A sheet hood of about 10 kg is lowered over the tower of a measuring machine and must land flush on the covers below it, front and rear. One person guides it from a ladder, so it needs something to find its place.

Each lower cover is painted 2 mm aluminium sheet, 240 mm wide outside, with its sides folded back at an inside radius of 2 mm. Its top edge is the datum. The hood's walls are also 2 mm thick and stand directly on that edge, with their outer faces in line. Your piece belongs to the cover and must not show when the hood is on. It carries no load afterwards. We use 16 a year.

A strip behind the cover, standing up past its edge, can catch the hood from inside and stays hidden. It is laser-cut from the same 2 mm aluminium as the cover, bent once, welded to the cover's inner face and painted with it.

The strip reaches 30 mm below the edge, which gives the weld room. It stands 15 mm above. The bend lies 2 mm under the edge, and from there the strip leans in by 4 mm. The hood may therefore come down up to about 4 mm too far forward or back and still slide home.

Sideways the strip's upper corners lead the hood. The ends stand (236 − 231) / 2 = 2.5 mm inside the hood's side walls, so with square corners a hood that is further out would land on top of them. Both corners are therefore cut off in the blank, 4 mm along the top and 15 mm down, so that the hood may start 2.5 + 4 = 6.5 mm out. About 2 mm of play is left sideways until the screws in the hood's lid set it.

Its width is 231 mm. Between the cover's bend radii there are 240 − 4 − 4 = 232 mm of flat, so the strip lies fully against the sheet with 0.5 mm to spare at each end.

The part in FreeCAD (millimetres):

```python
"""Hood spigot."""

import math

import FreeCAD as App
import Part
from FreeCAD import Vector

SHEET = 2  # all covers; the small ones are bent at a radius of one thickness
TOWER_W = 240


def bent(x, bottom, bend, tip, t=SHEET):
    """The section of a bent sheet at x: upright from bottom to bend, then leaning to tip.

    The heights and tip (y, z) give the face that starts at y = 0; the metal lies on its +y side.
    """
    lean = math.atan2(tip[0], tip[1] - bend)
    inner, outer = t, 2 * t
    middle = Vector(x, outer, bend - outer * math.tan(lean / 2))

    def on_bend(radius, angle):
        return middle + Vector(0, -math.cos(angle), math.sin(angle)) * radius

    def arc(radius):
        return Part.Arc(*[on_bend(radius, angle) for angle in (0, lean / 2, lean)]).toShape()

    def line(start, end):
        return Part.LineSegment(start, end).toShape()

    face_end = Vector(x, *tip)
    back_end = face_end + Vector(0, math.cos(lean), -math.sin(lean)) * t
    face_start, back_start = Vector(x, 0, bottom), Vector(x, t, bottom)
    return Part.Face(Part.Wire([
        line(face_start, on_bend(outer, 0)),
        arc(outer),
        line(on_bend(outer, lean), face_end),
        line(face_end, back_end),
        line(back_end, on_bend(inner, lean)),
        arc(inner),
        line(on_bend(inner, 0), back_start),
        line(back_start, face_start),
    ]))


# stands out of a cover and leads the tower hood in
x = (TOWER_W - 4 * SHEET - 1) / 2
part = bent(-x, -30, -2, (4, 15)).extrude(Vector(2 * x, 0, 0))
for s in (-1, 1):  # the upper corners are cut off in the blank, and lead the hood in sideways
    corner = Part.makePolygon([
        Vector(x * s, 0, 0),
        Vector(x * s, 0, 15),
        Vector((x - 4) * s, 0, 15),
        Vector(x * s, 0, 0),
    ])
    part = part.cut(Part.Face(corner).extrude(Vector(0, 4 + SHEET, 0)))

result = part
Part.show(result)
```
